This hollow shaft carries a belt pulley's drive to the reducer that rolls a robot's forearm; 300 are needed a year. It passes about 2 N m at up to 1,900 rpm. Lengths count from the reducer's input face, which is 50 mm across and has a 35 mm register 3.5 mm deep and six M3 threads on a 43 mm circle. A 35 × 47 × 7 mm ball bearing sits from 120.3 to 127.3 mm, in a wall with a 40 mm hole. Behind it, a pulley with a 35 mm bore fills the length to 170.5 mm; it has a clamp hub, and a set screw at 138 mm. A slow-turning plastic sleeve, 28 mm outside, runs through the shaft and mustn't touch it.

The sleeve sets the bore and the bearing sets the outside; strength hardly matters. A 31 mm bore leaves 1.5 mm round the sleeve. Under the 35 mm pulley the wall is then 2 mm, and 2 N m stresses it by 2,000 × 17.5 / 56,700 = 0.6 MPa.

Everything runs about one axis, so the shaft is turned and drilled from C45 bar. A 50 mm flange, 6 mm thick, takes the six M3 screws, and a 3 mm spigot centres it in the reducer.

The body is 37 mm across, 1.5 mm clear of the wall's hole. It ends in a shoulder at 120.3 mm for the bearing. The bearing's seat is 35.01 mm, a light press. From there to the end, at 171 mm, the shaft measures 34.97 mm, so bearing and pulley slide on freely.

A flat 0.5 mm deep at 138 mm takes the set screw. Its burr can't then jam the pulley. The finished shaft is blackened.

CAD program (FreeCAD, mm):

```python
"""Roll shaft."""

import math
import FreeCAD as App
import Part
from FreeCAD import Vector

CLEAR = {3: 3.4, 4: 4.5, 5: 5.5, 6: 6.6, 8: 9, 10: 11, 12: 13.5, 16: 18}
SLIP = 0.03  # what an h7 spigot is smaller than its H7 bore
TIGHT = 0.01


def polar(r, angle):
    return r * math.cos(math.radians(angle)), r * math.sin(math.radians(angle))


def ring(z, circle, count):
    return [Vector(*polar(circle / 2, 360 * k / count), z) for k in range(count)]


ELBOW_BACK = 74
ROLL_SEAT = -89
ROLL_IN = (50, 33.5, 43, 6)
ROLL_BEARING = (35, 47, 7)
WAVE = (39.2, 46.6, 0.6, 2.2)
SET_SCREW_Z = 8.5
TUBE_D, TUBE_END, TUBE_BORE, TUBE_FLANGE = 37, ROLL_BEARING[0], 31, (ROLL_IN[0], 6, 3)  # J4 shaft; flange diameter, thickness, spigot
TUBE_LENGTH, TUBE_BACK, TUBE_FLAT = 171, ELBOW_BACK - ROLL_SEAT - ROLL_IN[1], 0.5  # the second is where it leaves the back wall
TUBE_SHOULDER = TUBE_BACK - WAVE[3] - ROLL_BEARING[2]
TUBE_HOLES = ring(TUBE_FLANGE[1], *ROLL_IN[2:])


def turned(points):
    """A half section (radius, z) turned about z."""
    section = [Vector(r, 0, z) for r, z in points]
    face = Part.Face(Part.makePolygon(section + section[:1]))
    return face.revolve(Vector(0, 0, 0), Vector(0, 0, 1), 360)


def drill(places, d, depth):
    """The tools for holes drilled through, down from their places."""
    return [Part.makeCylinder(d / 2, depth + 3.5, p - Vector(0, 0, depth + 2)) for p in places]


def block(x0, x1, y0, y1, z0, z1):
    return Part.makeBox(x1 - x0, y1 - y0, z1 - z0, Vector(x0, y0, z0))


def roll_profile():
    """The J4 shaft's outside, from the spigot that enters the reducer to the pulley's end."""
    (flange, thick, spigot), seat, slip, past = TUBE_FLANGE, (TUBE_END + TIGHT) / 2, (TUBE_END - SLIP) / 2, TUBE_SHOULDER + ROLL_BEARING[2]
    return [(slip - 0.5, -spigot), (slip, 0.5 - spigot), (slip, 0), (flange / 2, 0), (flange / 2, thick), (TUBE_D / 2, thick), (TUBE_D / 2, TUBE_SHOULDER), (seat, TUBE_SHOULDER), (seat, past), (slip, past),
            (slip, TUBE_LENGTH - 0.5), (slip - 0.5, TUBE_LENGTH)]


flat = TUBE_BACK + SET_SCREW_Z
shaft = turned([(TUBE_BORE / 2, -TUBE_FLANGE[2]), *roll_profile(), (TUBE_BORE / 2, TUBE_LENGTH)])
shaft = shaft.cut(block(TUBE_END / 2 - TUBE_FLAT, 20, -10, 10, flat - 5, flat + 5))  # flat for the pulley's set screw
shaft = shaft.cut(drill(TUBE_HOLES, CLEAR[3], TUBE_FLANGE[1]))

result = shaft
Part.show(result)
```
